In the worm gearbox under a tablet press's turret, this part joins the bronze worm wheel to the upright main shaft.

Heights are from the worm's axis.
- Wheel: bore 190 mm, web from -8 to 8, six 11 mm holes on a 220 mm circle. It is lowered on from above. Under the web it has a recess 252 mm across.
- Shaft: 70 mm, enters from above and ends at -40. Its key, 20 x 12 x 100 mm, lies from -25 to 75 and stands 4.5 mm proud.
- Two ball bearings 90 x 140 x 24 mm, at -107 to -83 and at 45 to 69.
- A shaft seal for 90 mm at 79 to 91.
- Free height: -115 to 110.
- Torque 990 N·m at 30 rpm, 1,480 N·m at peaks; gear oil stands up to -28.
- Yearly need: 60.

One piece has to centre the wheel, carry both bearings and pass 1,480 N·m to a key. Its diameter steps from 90 to 246 mm. Cut from bar, 9.6 dm³ of metal would leave a part of 1.7 dm³, so I sand-cast it in GJL-300 round a core, then turn, bore and broach it and grind the 90 mm seats.

The 246 mm flange fits the wheel's recess with 3 mm to spare all round. A 189.9 mm pilot centres the wheel. Six M10 screws clamp it, and each has to hold 1,480 / 0.11 / 6 = 2.2 kN by friction. The flange is 18 mm thick, which gives their threads room.

The key presses with 1,480 / 0.035 = 42 kN. Of its 80 x 4.5 mm the cored relief in the bore takes 32 mm², which leaves 328 mm² and 129 MPa, which grey iron bears in compression.

Shoulders of 104 mm stop the bearings' inner rings. The upper 90 mm seat runs on to the top, so the seal's lip has a ground surface too. The thinnest wall is 4.0 mm, at the keyway's corners under these seats.

CAD program (OpenSCAD, mm):

```openscad
// Wheel hub. z = 0 at the worm's axis.

$fn = 180;
eps = 0.01;

KEY_70 = [20, 12, 7.5];  // DIN 6885: width, height, depth in the shaft
SPIGOT_PLAY = 0.1;  // H7/f7 on the large spigots
TIGHT = 0.02;  // interference of a bearing's ring
BASE_TOP = 130;
BEARING_6018 = [90, 140, 24];  // bore, outside diameter, width
MOTOR_H = 112;
MOTOR_SEAT_T = 15;
DRIVE_Z = BASE_TOP + MOTOR_SEAT_T + MOTOR_H;
CASE_TOP = 318;
RIM_SCREW_RADIUS = 110;
RIM_SCREW_COUNT = 6;
RIM_PILOT = 190;
HUB_FOOT = BASE_TOP + 20;
LID_BOSS = [-16, 30];

bottom = HUB_FOOT - DRIVE_Z;
top = CASE_TOP + LID_BOSS[1] + 4 - DRIVE_Z;
bore = BEARING_6018[0];
width = BEARING_6018[2];

function arc(centre, r, from, to, n = 8) =
    [for (i = [0 : n]) let (a = from + (to - from) * i / n) centre + r * [cos(a), sin(a)]];

// The outline of one shoulder, from radius r0 below z to r1 above it.
function shoulder(r0, r1, z, edge, root) =
    r0 < r1
        ? concat(arc([r0 + root, z - root], root, 180, 90), [[r1 - edge, z], [r1, z + edge]])
        : concat([[r0, z - edge], [r0 - edge, z]], arc([r1 + root, z + root], root, 270, 180));

// A shaft: [diameter, end] of each land. Its ends have a lead-in, its shoulders a chamfered edge and a root radius.
module steps(start, lands, lead_in = 1, edge = 0.5, root = 0.8) {
    last = len(lands) - 1;
    r_start = lands[0][0] / 2;
    r_end = lands[last][0] / 2;
    end = lands[last][1];
    rotate_extrude()
        polygon(concat(
            [[0, start], [r_start - lead_in, start], [r_start, start + lead_in]],
            [for (i = [0 : last - 1])
                each shoulder(lands[i][0] / 2, lands[i + 1][0] / 2, lands[i][1], edge, root)],
            [[r_end, end - lead_in], [r_end - lead_in, end], [0, end]]
        ));
}

// A bored fit with a lead-in at both ends.
module hub_bore(diameter, z, lead_in = 0.8) {
    r = diameter / 2;
    rotate_extrude()
        polygon([
            [0, z[0] - eps], [r + lead_in + eps, z[0] - eps], [r, z[0] + lead_in],
            [r, z[1] - lead_in], [r + lead_in + eps, z[1] + eps], [0, z[1] + eps]
        ]);
}

module keyway(shaft, key, z) {
    translate([0, -key[0] / 2, z[0] - eps])
        cube([shaft / 2 + key[1] - key[2] + 0.3, key[0], z[1] - z[0] + 2 * eps]);
}

// Cored, between the two lands of the bore.
module hub_relief() {
    rotate_extrude()
        polygon([[0, -22], [32, -22], [37, -12], [37, 0], [32, 10], [0, 10]]);
}

difference() {
    steps(bottom, [
        [bore + TIGHT, bottom + width],
        [104, -26],
        [246, -8],
        [RIM_PILOT - SPIGOT_PLAY, 6],
        [104, CASE_TOP + LID_BOSS[0] - DRIVE_Z],
        [bore + TIGHT, top]
    ], lead_in = 2, edge = 0.5, root = 0.8);
    hub_bore(70, [bottom, top], 1.5);
    hub_relief();
    keyway(70, KEY_70, [bottom, top]);
    for (k = [0 : RIM_SCREW_COUNT - 1])
        rotate([0, 0, 360 * k / RIM_SCREW_COUNT])
            translate([RIM_SCREW_RADIUS, 0, -26 - eps])
                cylinder(d = 10, h = 18 + 2 * eps);  // M10
}
```
